This part closes the root of a detachable wing panel and passes its bending into the spar. 60 a year.

Datum: the panel's root plane, its leading edge and chord plane. Chord 430 mm, 13% thick, skins 0.6 mm.
- A carbon sleeve, 32 mm outside and 200 mm long, starts 7 mm outboard. Its axis crosses the root plane 71 mm aft and 11 mm high, sweeps aft 19.7 degrees and drops 2 degrees. A joiner tube slides in it.
- Spar caps, 12 × 2 mm, lie under both skins from 12 mm outboard. Their line starts 90 mm aft and sweeps alike. A 3 mm plywood web joins them from 197 mm outboard.
- An 8 mm incidence pin sits 251 mm aft, a 12 mm electrical plug 153 mm aft, both 7 mm high and parallel to the sleeve.
- A lock screw with M4 thread enters from above, 18 mm outboard, over the sleeve and square to it. It turns in a threaded insert, 5 mm outside and 6 mm long, which is melted into this part.
- The fuselage's rib is 2 mm away at the chord plane and leans 2 degrees to the root plane, closer at the top; the panel must stop on it.

A landing puts 210 N m on the joint.

The sleeve and the spar lie side by side, so 210 N m has to cross from one to the other. I make rib and crossing one sintered PA12 piece, because the shape is too tangled to mill or to glue from plates.

Beside the sleeve runs an I-beam with a 3 mm web and flanges 12 mm wide, bonded to both caps. The sleeve's ends push with about 210 / 0.175 = 1,200 N, and on some 46 × 3 mm of web that is 9 MPa of shear. Four cross ribs tie the beam to a tube with 1.5 mm walls round the sleeve. The beam ends in a fork that grips the first 31 mm of the plywood web.

The rib itself has a 2 mm web and 8 mm flanges for the skins. It stops 375 mm behind the leading edge to fit the printer, which leaves the last part of the chord to the skins.

Bosses round sleeve and pin reach across the 2 mm gap as stops. A 20 mm hole at the tube's end lets air out as the joiner goes in.

The hole for the lock's insert is not right yet. It is drawn 5 mm wide, as wide as the insert, so no plastic melts into the knurls and the insert can pull out with the lock. The hole must shrink to about 4.6 mm, which still lets the M4 screw through.

CAD program (CadQuery, mm):

```python
"""Right root rib: x outboard from the panel's root plane, y aft with the leading edge at y = 299, z up from the chord plane."""

import math
import cadquery as cq

GLUE = 0.1
PLY = 3
SKIN = 0.6
PRINT_LENGTH = 378  # the root ribs stop short of the trailing edge
ROOT_FOIL = (299, 430, 0.13, 0.15, 1.0)
TIP_FOIL = (806, 229, 0.13, 0.13, 0.5)
JOINT_X, PANEL, DIHEDRAL = 225, 1300, 2
ROOT_SEAM = 2
SPAR_AT = 0.21
CAP_FROM = 12
SPAR_FROM = 197
SPAR_TO = 1262
CAP_W = 12
CAP_T = 2
RIB_FLANGE = 8
RIB_WEB = 2
ROOT_RIB_LIP = 2.2
SLEEVE_D = 32
JOINER_Z = 11
PANEL_SLEEVE = (246, 446)
LOCK_X = 242
LOCK_Z = 36
LOCK_BOSS_D = 13
PIN_D, PIN_LENGTH, PIN_BEHIND, PIN_Z = 8, 40, 180, 7  # incidence pin
PLUG_D = 12
PLUG_BEHIND = 82
BOX_END, BOX_WALL, BOX_FLANGE, BOX_FRONT, BOX_RIBS, BOX_RIB_T, BOX_FORK, BOX_FORK_T = 204, 1.5, 2, 36, (22, 95, 168, 194), 2, 36, 2.2
UPPER, LOWER = 1, -1


def sin(degrees):
    return math.sin(math.radians(degrees))


def cos(degrees):
    return math.cos(math.radians(degrees))


def tan(degrees):
    return math.tan(math.radians(degrees))


def steps(start, end, count):
    return [start + (end - start) * k / count for k in range(count + 1)]


def foil(section, u, face, edge):
    """y and z on a wing section: NACA four-digit thickness on a reflexed camber line. u runs from 0 to 1 as the root of the chord's share."""
    lead, chord, thick, camber, reflex = section
    s = u * u
    half = 5 * thick * (0.2969 * u - 0.126 * s - 0.3516 * s ** 2 + 0.2843 * s ** 3 - 0.1036 * s ** 4)
    return lead + chord * s, chord * (camber * s * (1 - s) * (1 - s / reflex) + face * half) + face * edge * s


def panel_at(x, u, face):
    root = cq.Vector(0, *foil(ROOT_FOIL, u, face, SKIN + 0.3))
    tip = cq.Vector(PANEL, *foil(TIP_FOIL, u, face, SKIN + 0.3))
    return root + (tip - root) * (x / PANEL)


def normal_at(x, u, face):
    """Points out of the surface."""
    along = panel_at(x + 1e-3, u, face) - panel_at(x - 1e-3, u, face)
    across = panel_at(x, u + 1e-4, face) - panel_at(x, u - 1e-4, face)
    return along.normalized().cross(across.normalized()).normalized() * face


def under(x, u, face, inset):
    """The point inset under the panel's surface, within the plane of its section."""
    normal = normal_at(x, u, face)
    lean = normal.x
    return panel_at(x, u, face) - cq.Vector(0, normal.y, normal.z) * (inset / (1 - lean * lean))


def spline(points):
    return cq.Edge.makeSpline(points, parameters=list(range(len(points))))


def wing_loop(upper, lower):
    """A closed section from its two faces, each from the leading edge aft; the trailing edge is square."""
    tail = cq.Edge.makeLine(upper[-1], lower[-1])
    return cq.Wire.assembleEdges([spline(upper), tail, spline([upper[0], *lower[1:]])])


def wing_points(x, inset, end):
    return [[under(x, u, face, inset) for u in steps(0, math.sqrt(end), 16)] for face in (UPPER, LOWER)]


def panel(inset):
    """The room inside the right wing panel, in the panel's own frame; it runs a little past both ends."""
    short = SKIN + 16 * (inset - SKIN)
    ends = ((-5, ROOT_FOIL), (PANEL + 5, TIP_FOIL))
    loops = [wing_loop(*wing_points(x, inset, 1 - short / section[1])) for x, section in ends]
    return cq.Workplane(obj=cq.Solid.makeLoft(loops, True))


def chord_line(x, share, face=UPPER, inset=0.0):
    return under(x, math.sqrt(share), face, inset)


def web_frame(share):
    """Stands a plate along a line of the panel: its x runs outboard from the root, its y points up."""
    root, tip = chord_line(0, share), chord_line(PANEL, share)
    way = cq.Vector(PANEL, tip.y - root.y, 0).normalized()
    return cq.Location(cq.Plane(cq.Vector(0, root.y, 0), way, way.cross(cq.Vector(0, 0, 1))))


SWEEP = math.degrees(math.atan2(chord_line(PANEL, SPAR_AT).y - chord_line(0, SPAR_AT).y, PANEL))
JOINER_Y = chord_line(0, SPAR_AT).y - (SLEEVE_D / 2 + PLY / 2 + 2 * GLUE) / cos(SWEEP) - JOINT_X * tan(SWEEP)
SEAM_ALONG = (JOINT_X - ROOT_SEAM / 2) / cos(SWEEP)
IN_PANEL = cq.Location((0, 0, 0), (0, 1, 0), DIHEDRAL) * cq.Location((-JOINT_X, 0, 0))
JOINER_AT = cq.Location(cq.Plane((0, JOINER_Y, JOINER_Z), (-sin(SWEEP), cos(SWEEP), 0), (cos(SWEEP), sin(SWEEP), 0)))
PIN_AT, PLUG_AT = (cq.Location((0, behind, PIN_Z - JOINER_Z)) * JOINER_AT * cq.Location((0, 0, SEAM_ALONG)) for behind in (PIN_BEHIND, PLUG_BEHIND))
LOCK_AT = cq.Location((LOCK_X, JOINER_Y + LOCK_X * tan(SWEEP), LOCK_Z))


def block(x0, x1, y0, y1, z0, z1, place=cq.Location()):
    corner = cq.Plane(place * cq.Location((x0, y0, z0)))
    return cq.Workplane(corner).box(x1 - x0, y1 - y0, z1 - z0, centered=False)


def barrel(place, diameter, start, end):
    """A cylinder along the place's z."""
    foot = cq.Plane(place * cq.Location((0, 0, start)))
    return cq.Workplane(foot).circle(diameter / 2).extrude(end - start)


STUB_END = JOINT_X - ROOT_SEAM


def flanged_rib(inset, x0, x1, lip):
    """A rib that follows the skins between two stations, with its web at the first of them."""
    pocket = block(x0 + RIB_WEB, x1 + 1, 0, ROOT_FOIL[0] + PRINT_LENGTH - 5, -60, 60).intersect(panel(inset + lip))
    return (
        block(x0, x1, 0, ROOT_FOIL[0] + PRINT_LENGTH - 3, -60, 60)
        .intersect(panel(inset))
        .cut(pocket)
    )


CAP_INSET = SKIN + 0.2


def cap_at(face):
    ends = [chord_line(x, SPAR_AT, face, CAP_INSET + CAP_T / 2) for x in (CAP_FROM, SPAR_TO)]
    way, normal = (ends[1] - ends[0]).normalized(), normal_at(PANEL / 2, math.sqrt(SPAR_AT), face)
    return cq.Location(cq.Plane((ends[0] + ends[1]) * 0.5, way, normal - way * normal.dot(way)))


CAP_LENGTH = (SPAR_TO - CAP_FROM) // cos(SWEEP)


def along_spar(start, end, behind, ahead, low=-60, high=60):
    return block(start, end, low, high, -behind, ahead, web_frame(SPAR_AT))


def root_box():
    """An I-beam between the caps, with a tube for the sleeve on ribs ahead of it, and a fork for the spar's web at its end."""
    half, fork, seat = CAP_W / 2, PLY / 2 + GLUE + BOX_FORK_T, -CAP_T / 2 - GLUE
    box = along_spar(-10, BOX_END, PLY / 2, PLY / 2)
    box = box.union(along_spar(BOX_RIBS[-1] + 1, BOX_END + BOX_FORK, fork, fork))
    for face in (UPPER, LOWER):
        box = box.union(block(-CAP_LENGTH / 2 - 15, BOX_END - CAP_FROM - CAP_LENGTH / 2, -half, half, seat - BOX_FLANGE, 3, cap_at(face)))
    box = box.union(barrel(IN_PANEL * JOINER_AT, SLEEVE_D + 2 * (GLUE + BOX_WALL), SEAM_ALONG, PANEL_SLEEVE[1] + 2))
    for at in BOX_RIBS:
        box = box.union(along_spar(at, at + BOX_RIB_T, half - 0.5, BOX_FRONT))
    box = (
        box.cut(along_spar(SPAR_FROM / cos(SWEEP) - 0.5, BOX_END + BOX_FORK + 1, PLY / 2 + GLUE, PLY / 2 + GLUE))
        .intersect(block(RIB_WEB / 2, 400, 0, 900, -60, 60))
        .intersect(panel(SKIN + GLUE))
    )
    for face in (UPPER, LOWER):
        box = box.cut(block(-CAP_LENGTH / 2 - 0.5, 0, -half - 0.4, half + 0.4, seat, 3, cap_at(face)))
    return box


def make_right_root_rib():
    outboard, lock = block(0, 100, 0, 900, -60, 60), IN_PANEL * LOCK_AT
    seam = block(STUB_END + GLUE / 2, 300, 0, 900, -60, 60, IN_PANEL)  # two bosses reach across the seam, and stop the panel on the stub's rib
    rib = flanged_rib(SKIN + GLUE, 0, RIB_FLANGE, ROOT_RIB_LIP).union(root_box())
    for place, diameter, length, limit in (
        (JOINER_AT * cq.Location((0, 0, SEAM_ALONG)), SLEEVE_D + 5, 30, seam),
        (PIN_AT, PIN_D + 9, 22, seam),
        (PLUG_AT, PLUG_D + 5, 18, outboard),
    ):
        rib = rib.union(barrel(IN_PANEL * place, diameter, -12, length).intersect(limit))
    return (
        rib.union(barrel(lock, LOCK_BOSS_D, -12, 0))
        .cut(barrel(IN_PANEL * JOINER_AT, SLEEVE_D + 2 * GLUE, 150, PANEL_SLEEVE[1] + GLUE))
        .cut(barrel(IN_PANEL * JOINER_AT, 20, 150, PANEL_SLEEVE[1] + 3))  # lets the air out as the joiner goes in
        .cut(barrel(IN_PANEL * PIN_AT, PIN_D + GLUE, -20, PIN_LENGTH / 2))
        .cut(barrel(IN_PANEL * PLUG_AT, PLUG_D + 2 * GLUE, -20, 30))
        .cut(barrel(lock, 5, -12, 0))
    )


result = make_right_root_rib()
```
